Staff take this cover off the back of a cleaning robot, by hand, to reach the squeegee. Datum: floor under the body's centre, x left, y rearward, z up.
- Outer shape, for y above 0: |x/198|⁷ + |y/270|⁷ = 1 from z 42 to 117. It then leans in through half width/reach/exponent 196/268/6.5 at z 124 and 192/265/5.6 at z 131, toward 186/258/4.5 at z 139. The shell above begins at z 138 at the back, and its lower edge rises forward by 0.7 degrees, to z 139 at y 191.
- The tyres reach back to y 185.
- Two steel tabs have their rear faces at y 251, between x 51 and 109 on each side, and run up past the cover. Each has a 5.2 mm hole at x ±92, z 108. Magnets of 10 × 3 mm at x ±75, z 108 are to hold on the tabs.
- Knocks from trolleys, splashes. 3,000 a year.

A large curved cover that gets knocked and handled suits PC-ABS, moulded with a 3 mm wall and drawn rearward.

It starts at y 191, 6 mm behind the tyres, and its top is at z 137 at the back, just under the shell. The upper and lower rims slope by 0.7 degrees so that they leave the tool.

Two bosses reach forward to y 251, and each seats a magnet flush with its face. Behind the magnet the boss is cored out, to avoid a thick lump under the visible skin. Magnets hold well against a pull but poorly against sliding, so a tapered 4 mm peg beside each one enters the tab's hole, to carry the cover's weight and side knocks. It reaches 5 mm past the tab's face. Standing 16 mm free between skin and tab on a 4.5 mm root, it would carry the weight but not the knocks: PC-ABS, which yields at about 50 MPa, would let it bend for good at 28 N. So a web, 1.8 mm thick at the skin, joins each peg to its magnet's boss, from the skin forward to y 252, and only 1 mm of the peg is bare behind the tab. Even when pressed halfway along its 5 mm, 3.5 mm from the web, a peg then holds about 100 N (7 mm³ × 50 MPa / 3.5 mm), and the pair takes a shove of 200 N from a trolley.

The leaning ledge would touch the tabs before the magnets do. It is cut back to leave 1.5 mm around them.

The part in CadQuery (millimetres):

```python
"""Rear skirt. It pulls off its magnets and pegs, for the squeegee."""

import math
import cadquery as cq

SIDES = (1, -1)  # left, right
WALL = 3
FAR = 700  # beyond the whole robot
BASE = ((42, 198, 267, 270, 7), (117, 198, 267, 270, 7))
LEDGE = ((117, 198, 267, 270, 7), (124, 196, 265, 268, 6.5), (131, 192, 260, 265, 5.6), (139, 186, 252, 258, 4.5))
DRAFT = 0.7
BASE_Z = BASE[0][0]
TORSO_Z = 138
BROW_Y = -275  # where the seam over the front panel starts
MAGNET_Z = 108
SKIRT_Y, SKIRT_MAGNET, SKIRT_PEG, SKIRT_GAP = 191, 75, 92, 1.5
TAIL_X = (51, 109)
TAIL_Y = 251
Y = cq.Vector(0, 1, 0)
Z = cq.Vector(0, 0, 1)


def tan(degrees):
    return math.tan(math.radians(degrees))


def polar(radius, degrees):
    return radius * math.cos(math.radians(degrees)), radius * math.sin(math.radians(degrees))


def posts(points, length, d, draft=0):
    """A round boss from each point toward the rear; with draft it widens on its way."""
    grow = length * tan(draft)
    return cq.Workplane().newObject([
        cq.Solid.makeCone(d / 2, d / 2 + grow, length, cq.Vector(*p), Y) if draft
        else cq.Solid.makeCylinder(d / 2, length, cq.Vector(*p), Y)
        for p in points
    ])


def row_at(rows, z):
    """A skin's sizes at a height, on curves that pass through the rows and never overshoot them."""
    rates = [[(v - u) / (b[0] - a[0]) for u, v in zip(a, b)] for a, b in zip(rows, rows[1:])]
    slopes = [rates[0], *([2 * p * q / (p + q) if p * q > 0 else 0 for p, q in zip(a, b)] for a, b in zip(rates, rates[1:])), rates[-1]]
    k = sum(z > r[0] for r in rows[1:-1])
    h = rows[k + 1][0] - rows[k][0]
    t = (z - rows[k][0]) / h
    return [(1 + 2 * t) * (1 - t) ** 2 * a + t * (1 - t) ** 2 * h * p + t * t * (3 - 2 * t) * b + t * t * (t - 1) * h * q
            for a, b, p, q in zip(rows[k], rows[k + 1], slopes[k], slopes[k + 1])][1:]


def girth(rows, z, angle, inset=0):
    """A point of a skin, by its angle round the body from +x, moved in by a wall of that thickness."""
    if inset:
        along = girth(rows, z, angle + 0.1) - girth(rows, z, angle - 0.1)
        out = along.cross(Z).normalized()
        slope = (girth(rows, z + 0.5, angle) - girth(rows, z - 0.5, angle)).dot(out)
        return girth(rows, z, angle) - out * (inset * math.hypot(1, slope))
    half, forward, back, n = row_at(rows, z)
    u, v = polar(1, angle)
    size = (abs(u) ** n + abs(v) ** n) ** (1 / n)
    return cq.Vector(u / size * half, v / size * (back if v > 0 else forward), z)


def section(rows, z, inset=0, steps=24):
    """A skin's outline at a height: a rear and a front curve."""
    edges = []
    for way in SIDES:
        points = [girth(rows, z, 90 - 90 * way + 180 * k / steps, inset) for k in range(steps + 1)]
        pace = abs(points[1].y)
        ends = [Y * (end * way * pace) for end in SIDES]
        edges.append(cq.Edge.makeSpline(points, tangents=ends, parameters=list(range(steps + 1)), scale=False))
    return cq.Wire.assembleEdges(edges)


def skin(rows, inset=0):
    """The solid inside a skin; with inset, the room behind its wall, which runs out at both ends."""
    past = 0.3 if inset else 0
    z0, z1 = rows[0][0] - past, rows[-1][0] + past
    count = len(rows)
    wires = [section(rows, z0 + (z1 - z0) * k / (count - 1), inset) for k in range(count)]
    return cq.Workplane(obj=cq.Solid.makeLoft(wires, count == 2))


seats, deep = [(s * SKIRT_MAGNET, TAIL_Y, MAGNET_Z) for s in SIDES], BASE[0][3] - 2 - TAIL_Y
x, y = TAIL_X[1] + SKIRT_GAP, TAIL_Y + SKIRT_GAP

# the base's wall, with the ledge that leans in over it
skirt = skin(BASE).cut(skin(BASE, WALL)).union(skin(LEDGE).cut(skin(LEDGE, WALL)))

# the rims have draft: they rise toward the waist
rise = tan(DRAFT) * (-BROW_Y - SKIRT_Y)
stretch = (
    cq.Workplane("YZ")
    .polyline([(SKIRT_Y, BASE_Z + rise), (-BROW_Y, BASE_Z), (-BROW_Y, TORSO_Z - 1), (SKIRT_Y, TORSO_Z - 1 + rise)])
    .close()
    .extrude(FAR, both=True)
)
skirt = skirt.intersect(stretch)

# the ledge clears the chassis's tail tabs
tabs = (
    cq.Workplane("XY", origin=(0, 0, TORSO_Z))
    .polyline([(x + 10, y - 10), (x, y), (-x, y), (-x - 10, y - 10)])
    .close()
    .extrude(-10)
)
skirt = (
    skirt.cut(tabs)
    .union(posts(seats, deep, 13, 1))
    .cut(posts(seats, 3, 10.1))
    .cut(posts(seats, deep - 1, 8.5, -DRAFT))
    .union(posts([(s * SKIRT_PEG, TAIL_Y - 5, MAGNET_Z) for s in SIDES], deep + 5, 4, DRAFT))
)

for s in SIDES:  # a web from each magnet's boss stiffens the peg against side knocks; it ends 1 behind the tab
    web = [(TAIL_Y + 1, MAGNET_Z - 0.7), (TAIL_Y + deep, MAGNET_Z - 0.9), (TAIL_Y + deep, MAGNET_Z + 0.9), (TAIL_Y + 1, MAGNET_Z + 0.7)]
    skirt = skirt.union(
        cq.Workplane("YZ", origin=(s * (SKIRT_MAGNET + 6), 0, 0))
        .polyline(web)
        .close()
        .extrude(s * (SKIRT_PEG - SKIRT_MAGNET - 6))
    )

result = skirt
```
